This is the middle body of a small servo. It joins two covers, holds the motor and carries off its heat. Datum: middle of the gear end, z toward the rear, x toward the motor.

1. Motor: 17 mm across, axis at x = 10, front face at z = 8, bonded in from the rear. It gives off 1.8 W.
2. Gear deck: plate 36.98 × 16.98 mm with relieved corners, entering from the gear end. Its back rests at z = 8.
3. Covers: they seat on the ends at z = 0 and 20.5. Each has a skirt 40 × 20 mm outside, with an opening of 38.4 × 18.4 mm, R1, 1.05 mm deep. A 0.8 mm sealing cord lies between skirt and body.
4. Four 2 mm screws run through at x = ±17.4, y = ±7.4.
5. A circuit board, 15.6 mm wide, lies from x = -18 to 1.7 near the rear.
6. 100,000 a year.

The section hardly changes along z and the motor's heat must spread, so an extruded 6063 profile, sawn and milled at its ends, suits both. It is 40 × 20 mm with 1.5 mm walls.

The screw passages, 2.2 mm wide, open into the main hollow through slots. The die then has one core instead of five.

The cradle is extruded at 16.6 mm and bored to 17.05 mm, which leaves a thin bond line round the 17 mm motor over 12.5 mm of length. The wall beside it is still 1.475 mm.

Each end is stepped in by 0.9 mm over 1.5 mm. The resulting lip, 38.2 × 18.2 mm, locates the skirt and keeps the sealing cord outside.

A milled recess, 37.1 × 17.1 mm and 8 mm deep, takes the deck and gives it a flat seat. It thins the lip there to 0.55 mm, the case's most delicate edge. Both lips have 0.2 mm lead-ins.

CAD program (CadQuery, mm):

```python
"""Middle case. Origin: middle of the gear end."""

import math
import cadquery as cq

LENGTH, WIDTH, CORNER_R = 40, 20, 1.8
GEAR_COVER_H, CASE_SIDE_H = 11.5, 17.5
LIP_H, LIP_IN = 1.5, 0.9
CASE_H = CASE_SIDE_H + 2 * LIP_H
CASE_WALL = 1.5
SCREW_X, SCREW_Y, PASSAGE_D = 17.4, 7.4, 2.2
EAR, EAR_GAP, CRADLE_GAP, CRADLE_X, TIP_R, HORN_R = 3, 1.8, 1.5, 4.2, 0.3, 0.6
CRADLE_RAW_D, CRADLE_D = 16.6, 17.05
ROOM_L, ROOM_W, RECESS_R = 37.1, 17.1, 2  # inside the covers and the deck's recess
LEAD_IN = 0.2
MOTOR_X = 10
DECK_T = 2.5
FACE_Z = 8
SEAM_Z = FACE_Z + GEAR_COVER_H
CASE_Z = SEAM_Z - LIP_H
DECK_Z = 23.5
MOTOR_Z = DECK_Z + DECK_T
RECESS_DEPTH = MOTOR_Z - CASE_Z
CORNERS = [(sx * SCREW_X, sy * SCREW_Y) for sx in (-1, 1) for sy in (-1, 1)]
UP = (True, True, False)


def rounded_block(length, width, height, radius, z=0):
    return (
        cq.Workplane("XY", origin=(0, 0, z))
        .box(length, width, height, centered=UP)
        .edges("|Z")
        .fillet(radius)
    )


def case_hollow():
    """The hollow along the case: board bay, motor cradle and four open screw passages."""
    bay_x, bay_y = LENGTH / 2 - CASE_WALL, WIDTH / 2 - CASE_WALL
    ears = (
        cq.Workplane("XY")
        .pushPoints([(EAR / 2 - bay_x, side * (bay_y - EAR / 2)) for side in (-1, 1)])
        .box(EAR, EAR, CASE_H, centered=UP)
    )
    cradle = (
        cq.Workplane(cq.Plane(origin=(MOTOR_X, 0, 0), xDir=(-1, 0, 0), normal=(0, 0, 1)))
        .circle(CRADLE_RAW_D / 2)
        .extrude(CASE_H)
    )
    hollow = (
        cq.Workplane("XY", origin=(-bay_x, 0, 0))
        .box(bay_x + CRADLE_X, 2 * bay_y, CASE_H, centered=(False, True, False))
        .cut(ears)
        .union(cradle)
    )
    for x, y in CORNERS:
        # x axis along the gap, from the screw towards the inside
        inward = cq.Plane(
            origin=(x, y, 0),
            xDir=(-math.copysign(1, x), -math.copysign(1, y), 0),
            normal=(0, 0, 1),
        )
        passage = cq.Workplane(inward).circle(PASSAGE_D / 2).extrude(CASE_H)
        gap = cq.Workplane(inward).box(
            EAR, CRADLE_GAP if x > 0 else EAR_GAP, CASE_H, centered=(False, True, False)
        )
        hollow = hollow.union(passage.union(gap))

    corners = cq.selectors.StringSyntaxSelector("|Z")
    horns = cq.selectors.BoxSelector(
        (CRADLE_X - 0.1, 1 - bay_y, -1), (CRADLE_X + 0.1, bay_y - 1, CASE_H + 1)
    )
    return hollow.edges(corners - horns).fillet(TIP_R).edges(corners & horns).fillet(HORN_R)


# the lips run the full height, leaving a step for each cover's skirt
lips = (
    rounded_block(LENGTH - 2 * LIP_IN, WIDTH - 2 * LIP_IN, CASE_H, CORNER_R - LIP_IN)
    .faces("<Z or >Z")
    .edges()
    .chamfer(LEAD_IN)
)
case = (
    rounded_block(LENGTH, WIDTH, CASE_SIDE_H, CORNER_R, z=LIP_H)
    .union(lips)
    .cut(case_hollow())
)

cradle = cq.Workplane("XY").center(MOTOR_X, 0).circle(CRADLE_D / 2).extrude(CASE_H)
recess = rounded_block(ROOM_L, ROOM_W, RECESS_DEPTH, RECESS_R)  # recess for the deck

result = case.cut(cradle).cut(recess)
```
